Could you draw the first gear after the motor in our servo? It spins at up to 2,330 rpm on a fixed 1.48 mm pin, standing on a 3 mm ring at height 0.

The motor's brass pinion has 9 teeth at module 0.3, shifted out 0.45, is 9.75 away and reaches from -0.1 to 1.4. This gear needs 56 teeth there. Upward it drives a 42-tooth glass-filled nylon wheel, module 0.4, with 9 teeth; that wheel is 10.23 away at 1.15 to 2.95 and overhangs this gear's rim. Another gear rests on top of this one at 3.25 and turns at a different speed. Stall puts 4 N on the large teeth and 17 N on the small ones. The motor warms the space to well above room temperature. We need 20,000 a year.

Speed matters more than force here, so I choose acetal. It slides well on brass and on nylon, and both meshes pair unlike materials.

The large wheel is a flat disc only 0.8 thick. That is enough for 4 N, and it leaves 0.35 under the nylon wheel for float and wobble. It grows when warm, so this mesh gets 0.06 of backlash and deeper roots.

The small pinion stands on the disc. Its top 0.15 is a plain 2.9 collar, just inside the tooth roots, so the gear above runs on a smooth ring and not on tooth ends. Both tooth rows come out of one mould half, which keeps them concentric. The 1.5 bore is drilled afterwards in a jig that holds the wheel by its tips.

The model, in FreeCAD:

```python
"""Gear 1."""

import FreeCAD as App
import Part
from FreeCAD import Vector
from math import acos, cos, hypot, pi, radians, sin, sqrt, tan

DECK = 17.4
THRUST_HIGH = 0.2
NYLON_PLAY = (0.03, 0.25)  # backlash once conditioned, and the play under the mating tips in modules
ACETAL_PLAY = (0.06, 0.35)  # the same for the first mesh, whose wheel grows over the warm motor
MESH_1 = (0.3, 9, 56, 0.95, 0.45, -0.02, *ACETAL_PLAY)  # motor to gear 1
MESH_2 = (0.4, 9, 42, 0.95, 0.45, -0.05, *NYLON_PLAY)  # gear 1 to gear 2
PRESSURE_ANGLE = 20
FACE_1 = 0.8
FACE_2 = 1.8
GAP = 0.2
WHEEL_GAP, FAST_GAP = 0.3, 0.35  # the second over gear 1, whose rim may float 0.2 and rock 0.06, and gear 2's rock 0.04
PIN_HOLE_D = 1.5
THRUST_COLLAR = (2.9, 0.15)  # on gear 1, under gear 3


def centres(mesh):
    return mesh[0] * (mesh[1] + mesh[2]) / 2


GEAR_1_Z = DECK + THRUST_HIGH
GEAR_2_Z = GEAR_1_Z + FACE_1 + FAST_GAP
GEAR_3_Z = GEAR_2_Z + FACE_2 + WHEEL_GAP


def bore(d, depth, mouth):
    """A hole from z = 0 upward, with a chamfer at its mouth."""
    chamfer = Part.makeCone(d / 2 + mouth, d / 2, mouth)
    return chamfer.fuse(Part.makeCylinder(d / 2, depth - mouth, Vector(0, 0, mouth)))


def toothed(mesh, side, first):
    """Involute outline of the pinion (side 1) or the wheel (-1); one tooth is centred on the angle first.
    Each root is one full round, tangent to the flanks where the mating tips leave them."""
    module, (addendum, shift, bias, backlash, tip_play), (teeth, mates) = mesh[0], mesh[3:], mesh[1:3][::side]
    alpha, pitch_r, mate_r, step = radians(PRESSURE_ANGLE), module * teeth / 2, module * mates / 2, 2 * pi / teeth
    tip_r, mate_tip = pitch_r + module * (addendum + side * shift), mate_r + module * (addendum - side * shift)
    base_r, root_r = pitch_r * cos(alpha), centres(mesh) - mate_tip - module * tip_play
    start_r = hypot(base_r, centres(mesh) * sin(alpha) - sqrt(mate_tip**2 - (mate_r * cos(alpha)) ** 2))
    thick = module * (pi / 2 + 2 * side * shift * tan(alpha)) - side * bias - backlash / 2
    involute = lambda angle: tan(angle) - angle
    half = lambda r: thick / (2 * pitch_r) + involute(alpha) - involute(acos(base_r / r))
    polar = lambda r, angle: Vector(r * cos(angle), r * sin(angle), 0)
    radii = [start_r + (tip_r - start_r) * t for t in (0, 0.08, 0.3, 0.6, 1)]
    half_gap, slope = step / 2 - half(start_r), acos(base_r / start_r)
    handle = 4 / 3 * (start_r * cos(half_gap) - root_r) / cos(half_gap + slope)  # brings the root's curve down to root_r
    edges = []
    for k in range(teeth):
        middle = radians(first) + k * step
        rising = [polar(r, middle - half(r)) for r in radii]
        falling = [polar(r, middle + half(r)) for r in reversed(radii)]
        rise, fall, root = Part.BSplineCurve(), Part.BSplineCurve(), Part.BezierCurve()
        rise.interpolate(rising)
        tip = Part.Arc(rising[-1], polar(tip_r, middle), falling[0])
        fall.interpolate(falling)
        near, far = middle + half(start_r), middle + step - half(start_r)
        root.setPoles([falling[-1], falling[-1] - polar(handle, near - slope), polar(start_r, far) - polar(handle, far + slope), polar(start_r, far)])
        edges += [curve.toShape() for curve in (rise, tip, fall, root)]
    return Part.Face(Part.Wire(edges))


def pinion(mesh, toward):
    """A tooth points toward the wheel."""
    return toothed(mesh, 1, toward)


def wheel(mesh, toward):
    """A gap points toward the pinion."""
    return toothed(mesh, -1, toward + 180 / mesh[2])


long = GEAR_3_Z - GEAR_1_Z
gear = wheel(MESH_1, 0).extrude(Vector(0, 0, FACE_1))
gear = gear.fuse(pinion(MESH_2, 0).extrude(Vector(0, 0, long - THRUST_COLLAR[1]))).removeSplitter()
gear = gear.fuse(Part.makeCylinder(THRUST_COLLAR[0] / 2, long)).removeSplitter()
gear = gear.cut(bore(PIN_HOLE_D, long, GAP)).removeSplitter()

result = gear
Part.show(result)
```
